On the side of a robot's turret a cable conduit leaves through a channel in the casting. The channel needs a lid that keeps the conduit in and comes off for service, 200 a year. Sizes from the middle of the pad, x along the channel, in mm.
- Pad: flat, 168 × 76, with M6 threads at (±74, ±27).
- Channel: 36 wide, 34 deep, open at the −x end, closed at x = 54.
- Conduit: Ø32, moving slightly as the arm swings.
- The cable way is drained and need not be sealed.
- Indoor dust and splashes.

The lid carries almost no load: it only stops the conduit from lifting out of its channel. A flat piece of 3 mm DC01 does that, laser cut and coated black, with no bend and no tool.

Four 6.6 holes match the pad's M6 threads, two on each side of the channel, so the sheet is held close to both edges of the gap that it spans. No gasket is needed, as the cable way drains.

The outline is 176 long and covers the pad with 4 to spare at each end. It is 88 high at the open end and 76 at the closed end, with corners of radius 8 so that nobody catches on a point while reaching past. That does not blunt the edges: left square and raw from the laser, they could cut a hand, and at x = −88 one lies across the moving conduit, which has only 2 of play under the lid and could chafe on it. So the whole outer edge is deburred and rounded to 0.5 on both faces, ahead of the coating.

The part in FreeCAD (millimetres):

```python
"""Turret cable plate."""

import FreeCAD as App
import Part
from FreeCAD import Vector

CLEARANCE = {3: 3.4, 4: 4.5, 5: 5.5, 6: 6.6, 8: 9, 10: 11, 12: 13.5, 16: 17.5}
PLATE_T = 3  # all sheet steel


def corners_of(width, height, z=0):
    return [Vector(u * width / 2, v * height / 2, z) for u, v in ((-1, -1), (1, -1), (1, 1), (-1, 1))]


CABLE_PLATE_SCREWS = corners_of(148, 54)
outline = [Vector(-88, -44, 0), Vector(88, -38, 0), Vector(88, 38, 0), Vector(-88, 44, 0)]
CORNER_R = 8
EDGE_R = 0.5  # of the whole outer edge, on both faces; deburred and rounded before it is coated, to spare hands and conduit

sheet = Part.Face(Part.makePolygon(outline + outline[:1])).extrude(Vector(0, 0, PLATE_T))

# The upright edges are the only ones centred at half the thickness
upright = [e for e in sheet.Edges if abs(e.CenterOfMass.z - PLATE_T / 2) < 0.01]
sheet = sheet.makeFillet(CORNER_R, upright)

rims = [e for e in sheet.Edges if abs(e.CenterOfMass.z - PLATE_T / 2) > 1]
sheet = sheet.makeFillet(EDGE_R, rims)

for p in CABLE_PLATE_SCREWS:
    sheet = sheet.cut(Part.makeCylinder(CLEARANCE[6] / 2, PLATE_T + 2, p - Vector(0, 0, 1)))

result = sheet
Part.show(result)
```
